The boom of a wheelchair arm is driven by a pinion under a chain of toothed plates. The last link must end the stroke by running against that pinion. Datum: its hinge axis, mid-width, x toward the boom's end, teeth side down, mm.
- Last plate: two knuckles of radius 4, reaching from 14.65 to 21.35 on each side of the middle, on 3 mm pins 14 long. The pins enter from the edges and must be held fast in this link.
- It must fold 85° on that hinge.
- Pinion: 24 teeth, module 1, 10 wide, in the middle.
- Fixed ribs, 3 thick, run from 6.75 to 9.75 each side of the middle and carry the chain from below.
- Chain's way: 8 high under a roller, 51 wide.
- Push at the stop: 65 N.
- Ten a year.

The link has to run wherever the plates run, so it is 50 mm wide and 8 thick, with both ends fully rounded to 4 mm. It is only 16 mm long overall.

In the middle it has no teeth. A solid pad 11 mm wide stands at full thickness behind the hinge, and the 10 mm pinion runs into it. Beside the pad are two grooves from 5.5 to 11 mm, where the fixed ribs run. They leave 3 mm of metal above.

In front, two forks 7 mm wide take the plate's 6.7 mm knuckles. Each pin is held on both sides of its knuckle, in 3.5 mm of metal, so it works in double shear. The holes are reamed to 2.985 mm in a jig, and the pins press in.

I mill it from stainless flat bar, one flat side after the other, and then round the edges.

CAD program (CadQuery, mm):

```python
"""Tail stop. The last link has no rack, and runs against the pinion"""

import cadquery as cq

BOOM_HALF = 25
RACK_HALF = 5.5
RACK_WAY = 11
TAIL_L = 12
KNUCKLE = 4
PIN = (3, 14)
FORK_Y = (14.5, 21.5)  # a plate's knuckles lie in forks, so that the pins are in double shear
SIDES = (1, -1)

DEEP_NOTCH = KNUCKLE + 1

RACK_ROOT = 0.9
GROOVE_Z = RACK_ROOT + 0.1


def block(x0, x1, y0, y1, z0, z1):
    y0, y1 = sorted((y0, y1))
    return cq.Workplane("XY", origin=(x0, y0, z0)).box(x1 - x0, y1 - y0, z1 - z0, centered=False)


def plate_head(length, rack_end):
    """The front of a plate: two forks, with the rack's end between them."""
    head = (
        cq.Workplane("XZ")
        .center((KNUCKLE - length) / 2, 0)
        .slot2D(length + KNUCKLE, 2 * KNUCKLE)
        .extrude(BOOM_HALF, both=True)
    )
    head = head.cut(block(rack_end, 10, -RACK_WAY, RACK_WAY, -KNUCKLE, KNUCKLE).edges("|Z").fillet(1.6))
    for side in SIDES:
        notch = block(-DEEP_NOTCH, 10, side * FORK_Y[0], side * FORK_Y[1], -KNUCKLE, KNUCKLE)
        head = head.cut(notch.edges("|Z").fillet(1.6))
        head = head.cut(block(-length, 5, side * RACK_HALF, side * RACK_WAY, -KNUCKLE, GROOVE_Z))
    return head


link = plate_head(TAIL_L, -DEEP_NOTCH)

# A plate's pins are fast in both sides of its forks, and turn in the knuckles of the link ahead.
for side in SIDES:
    pin_hole = (
        cq.Workplane("XZ", origin=(0, side * BOOM_HALF, 0))
        .circle((PIN[0] - 0.015) / 2)
        .extrude(side * (PIN[1] + 0.3))
    )
    link = link.cut(pin_hole)

result = link
```
